On top of a wall-hung drive, this part covers the air outlet, keeps fingers out of the fan and carries the fan, which weighs 100 g and must lift out upward with a flat screwdriver as the only tool. Taking the fan's axis and upper face as datum, the fan is 80 square and 25 thick with four holes on 71.5 and a hub 33 across; the outlet is 88 wide, runs from the wall, 46 behind the axis, to 41.5 in front, and its rim lies 5.6 up. Behind the outlet the casting's flange rises along the wall, 2.5 thick, and 4 thick from 43 beside the axis outward. There two M6 screws hold the drive to the wall, 50 to each side of the axis and 22 up; their heads, 10 to 12 across, stand in front of the flange. Beside the fan the casting's walls stand 43 from the axis and have ledges that face down, 5.5 below the datum. The yearly need is 20,000.

The fan hangs from the grille, so both come out as one unit. Four bosses of 7 mm reach down to the fan and take 3.5 mm tapping screws through its full thickness.

Two legs, 1.4 thick at the tip and 9 wide, pass between fan and casting. Their barbs stand 0.9 proud and catch about 0.65 under the ledges. A 35° ramp on each barb lets a pull cam it free, and a notch in each side rim, 10 wide and 2.2 high, takes the screwdriver.

The grille is 93 wide, but the heads of the upper wall screws leave only 88 to 90 between them. Full back corners would strike them after about 10 mm, while the fan needs 31 to clear the rim. So both back corners are cut back to 43 from the axis, from 33 behind it to the back edge, and the fan lifts out of a drive that hangs on its wall. Heads 12 across have 1 to spare on each side, for screws that sit a little off their centres, and the cuts are deep enough for a cap head on its washer, 7.6 high. The rim is led round the cuts; beside each, a slit of about 1 stays open along the outlet, too narrow for a finger.

Three rings of slots 6 wide stop a finger and leave about 3,000 mm² for the air; the closed middle covers little more than the hub. A thin collar leads the air from fan to slots. The top is slightly domed, so drips don't stand on it. PC-ABS V0 is tough enough for the snap legs and resists flame, and moulding forms legs, bosses and slots together.

The model, in build123d:

```python
"""Fan grille."""

from math import hypot, radians, tan
from build123d import *

WIDTH = 128
SIDES = (-1, 1)
PILOT = {2.2: 1.8, 2.9: 2.35, 3.5: 2.85}  # holes for tapping screws
DRAFT = 0.6
SIDE_DRAFT = 1
SHUT_DRAFT = 3
ROOT_R = 0.5
FINE_R = 0.4
RUN_PLAY = 0.3
BARB_L = 3
BARB_LAND = 0.5
ARM_TAPER = 0.2
END_DRAFT = 0.5
INNER_DRAFT = 1.2
BODY_TOP = 303
STEP_Z = 75
CHEEK_LOW = 291
FAN_OUT, FAN_TOP = 46, 297
FAN_SIZE = 80
FAN_T = 25
FAN_HOLES = 71.5
FAN_SCREWS = [(a * FAN_HOLES / 2, b * FAN_HOLES / 2) for a in SIDES for b in SIDES]
GRILLE_W, GRILLE_BACK, GRILLE_FRONT, GRILLE_APEX, GRILLE_DOME, GRILLE_CORNER, GRILLE_EDGE = 93, 4.3, 100, 12.1, 480, 2.5, 0.8
GRILLE_MID = FAN_OUT - (GRILLE_BACK + GRILLE_FRONT) / 2
GRILLE_CUT_X, GRILLE_CUT_Y = 43, 33  # the back corners are cut back to here, and pass the heads of the upper wall screws
GRILLE_SLOTS, GRILLE_SLOT, GRILLE_SPOKE, PRY_W, PRY_NOTCH = (17.5, 25.5, 33.5), 6, 2.5, 10, 2.2
GRILLE_T, GRILLE_VAULT, GRILLE_RIM, GRILLE_BOSS, GRILLE_BOSS_FLOOR, SHROUD_T, SHROUD_GAPS = 2.5, 670, 1.4, 7, 1.3, 1, (21, 40)
LEG_X, LEG_T, LEG_W, LEG_BARB, LEG_RAMP = 42.8, 1.4, 9, 0.9, 35  # about 30 N at the pry notches lift the fan out
SEAM = 0.4


def lean(length, angle):
    return length * tan(radians(angle))


def outline(w, h, r=0, at=((0, 0),)):
    """Rectangles, rounded by r, about each of the places."""
    with BuildSketch() as sketch:
        with Locations(*at):
            if r:
                RectangleRounded(w, h, r)
            else:
                Rectangle(w, h)
    return sketch.sketch


def polygon(points, r=0):
    with BuildSketch() as sketch:
        with BuildLine():
            Polyline(*points, close=True)
        make_face()
        if r:
            fillet(sketch.vertices(), r)
    return sketch.sketch


def bent(points, corners):
    """The section of a bent strip: a polygon whose corners, by number, have these radii."""
    with BuildSketch() as sketch:
        add(polygon(points))
        for k, radius in corners.items():
            fillet(sketch.vertices().sort_by_distance(points[k])[0], radius)
    return sketch.sketch


def snap_arm(face, thick, barb, catch, root, ramp=0):
    """The section of a snap arm, from the back of its root round its tip and barb to its face at the catch; a ramp lets a pull cam it out."""
    crest = catch - lean(barb, ramp)
    return [(face - thick - ARM_TAPER, root), (face - thick, crest - BARB_L), (face - BARB_LAND, crest - BARB_L), (face + barb, crest - BARB_LAND),
            (face + barb, crest), (face, catch)]


def prism(sketch, z0, z1, draft=0, mode=Mode.ADD, r=0):
    """Extrudes a sketch from z0 to z1; it narrows by the draft on the way, and its far edges are rounded by r."""
    bodies = extrude(Plane.XY.offset(z0) * sketch, abs(z1 - z0), dir=(0, 0, z1 - z0), mode=Mode.PRIVATE).solids()
    if draft:
        foot = Plane((0, 0, z0), z_dir=(0, 0, z1 - z0))
        bodies = [body.draft(body.faces().filter_by(Plane.XY, reverse=True), foot, draft) for body in bodies]
    if r:
        bodies = [body.fillet(r, body.edges().group_by(Axis.Z)[-(z1 > z0)]) for body in bodies]
    add(bodies, mode=mode)


def across(sketch, x0, x1, mode=Mode.ADD):
    """Extrudes a side view (Y, Z) from x0 to x1."""
    extrude(Plane.YZ.offset(x0) * sketch, abs(x1 - x0), dir=(x1 - x0, 0, 0), mode=mode)


def along(sketch, y0, y1, mode=Mode.ADD):
    """Extrudes a cross-section (X, Z) from y0 to y1."""
    extrude(Plane.XZ.offset(-y0) * sketch, abs(y1 - y0), dir=(0, y1 - y0, 0), mode=mode)


def pins(at, d, z0, z1, draft=0, mode=Mode.ADD, r=0):
    """Round bosses, d across at z0, which narrow by the draft toward z1; their far edges are rounded by r."""
    with BuildPart(mode=Mode.PRIVATE) as pin:
        if draft:
            Cone(d / 2, d / 2 - lean(abs(z1 - z0), draft), abs(z1 - z0))
        else:
            Cylinder(d / 2, abs(z1 - z0))
        if r:
            fillet(pin.edges().sort_by(Axis.Z)[-1], r)
    with Locations(*[Location((x, y, (z0 + z1) / 2), (0 if z1 > z0 else 180, 0, 0)) for x, y in at]):
        add(pin.part, mode=mode)


def holes(at, d, z0, z1, draft=0, r=0):
    pins(at, d, z0, z1, draft, Mode.SUBTRACT, r)


def blend(r):
    """Rounds the roots of what was added last."""
    fillet(edges(Select.NEW), r)


FACE_DOWN = (90, 0, 0)


def dome(inset):
    """All that lies under the grille's domed face, or so far below its apex; the wall thins toward the corners."""
    radius = GRILLE_DOME + (GRILLE_VAULT - GRILLE_DOME) * inset / GRILLE_T
    return Location((0, GRILLE_MID, GRILLE_APEX - inset - radius), FACE_DOWN) * Solid.make_sphere(radius)


def grille_levels():
    """Heights over the fan of the grille's seat, its pry notches and the cheeks that its barbs catch."""
    seat = BODY_TOP - lean(FAN_OUT, END_DRAFT) - FAN_TOP
    return seat, seat + PRY_NOTCH, CHEEK_LOW + lean(STEP_Z - FAN_OUT - LEG_W / 2, INNER_DRAFT) - FAN_TOP


def grille_plan(inset, r):
    """The grille's outline with its back corners cut back, or what lies so far inside it; r rounds all but the steps of the cuts."""
    side, cut = GRILLE_W / 2 - inset, GRILLE_CUT_X - inset
    front, step, back = FAN_OUT - GRILLE_FRONT + inset, GRILLE_CUT_Y - inset, FAN_OUT - GRILLE_BACK - inset
    half = [(side, front), (side, step), (cut, step), (cut, back)]
    points = [*half, *((-x, y) for x, y in reversed(half))]
    return bent(points, {k: GRILLE_RIM if k in (1, 2, 5, 6) else r for k in range(len(points))})


length, mouth = GRILLE_FRONT - GRILLE_BACK, GRILLE_SLOTS[-1] + GRILLE_SLOT
seat, notch, ledge = grille_levels()
top_wall = [(length, 0), (-length, 0), *((y, seat + lean(y, END_DRAFT)) for y in (-length, length))]
with BuildSketch() as slots:
    for inner in reversed(GRILLE_SLOTS):
        Circle(inner + GRILLE_SLOT)
        Circle(inner, mode=Mode.SUBTRACT)
    for s in SIDES:
        Rectangle(GRILLE_W, GRILLE_SPOKE, rotation=s * 45, mode=Mode.SUBTRACT)
    fillet(slots.vertices(), GRILLE_EDGE)
with BuildSketch() as shroud:  # leads the air from fan to slots; it is open at the legs and at the wall
    Circle(mouth + SHROUD_T)
    Circle(mouth - ROOT_R, mode=Mode.SUBTRACT)
    Rectangle(GRILLE_W, SHROUD_GAPS[0], mode=Mode.SUBTRACT)
    Rectangle(SHROUD_GAPS[1], FAN_SIZE, align=(Align.CENTER, Align.MIN), mode=Mode.SUBTRACT)
    fillet(shroud.vertices(), ROOT_R)
with BuildPart() as leg:
    rim = (GRILLE_W - GRILLE_RIM) / 2
    section = [(rim, GRILLE_APEX), *snap_arm(LEG_X, LEG_T, LEG_BARB, ledge, GRILLE_APEX, LEG_RAMP), (LEG_X, notch), (rim, notch)]
    along(bent(section, {-2: ROOT_R}), -LEG_W, LEG_W)
    prism(outline(WIDTH, LEG_W + SEAM), GRILLE_APEX, -FAN_T, SIDE_DRAFT, Mode.INTERSECT)
    mirror(about=Plane.YZ)
    add(dome(GRILLE_T / 2), mode=Mode.INTERSECT)
with BuildPart() as hollow:
    prism(grille_plan(GRILLE_RIM - lean(seat, SHUT_DRAFT), GRILLE_RIM), 0, GRILLE_APEX, SHUT_DRAFT)
    add(dome(GRILLE_T), mode=Mode.INTERSECT)
    fillet(hollow.faces().filter_by(GeomType.SPHERE).edges(), FINE_R)
with BuildPart() as under:
    prism(shroud.sketch, RUN_PLAY, GRILLE_APEX, -DRAFT)
    pins(FAN_SCREWS, GRILLE_BOSS, 0, GRILLE_APEX, -DRAFT)
    add(dome(GRILLE_T / 2), mode=Mode.INTERSECT)
with BuildPart() as grille:
    prism(grille_plan(0, GRILLE_CORNER), seat - 1, GRILLE_APEX + 1, SHUT_DRAFT)
    add(dome(0), mode=Mode.INTERSECT)
    fillet(grille.faces().filter_by(GeomType.SPHERE).edges(), GRILLE_EDGE)
    across(polygon(top_wall), -WIDTH / 2, WIDTH / 2, Mode.SUBTRACT)
    add(hollow.part, mode=Mode.SUBTRACT)
    add(under.part)
    blend(FINE_R)
    for x, y in FAN_SCREWS:
        sag = hypot(x, y - GRILLE_MID) ** 2 / (2 * GRILLE_DOME)
        holes([(x, y)], PILOT[3.5], 0, GRILLE_APEX - sag - GRILLE_BOSS_FLOOR, DRAFT, FINE_R)
    prism(outline(2 * (GRILLE_RIM + GRILLE_EDGE), PRY_W, 0, [(s * GRILLE_W / 2, 0) for s in SIDES]), seat - 1, notch, SHUT_DRAFT, Mode.SUBTRACT)
    add(leg.part)
    fillet(grille.edges(Select.NEW).sort_by(lambda edge: abs(edge.center().X))[:2], FINE_R)
    prism(slots.sketch, GRILLE_APEX, 0, -DRAFT, Mode.SUBTRACT)

result = grille.part
```
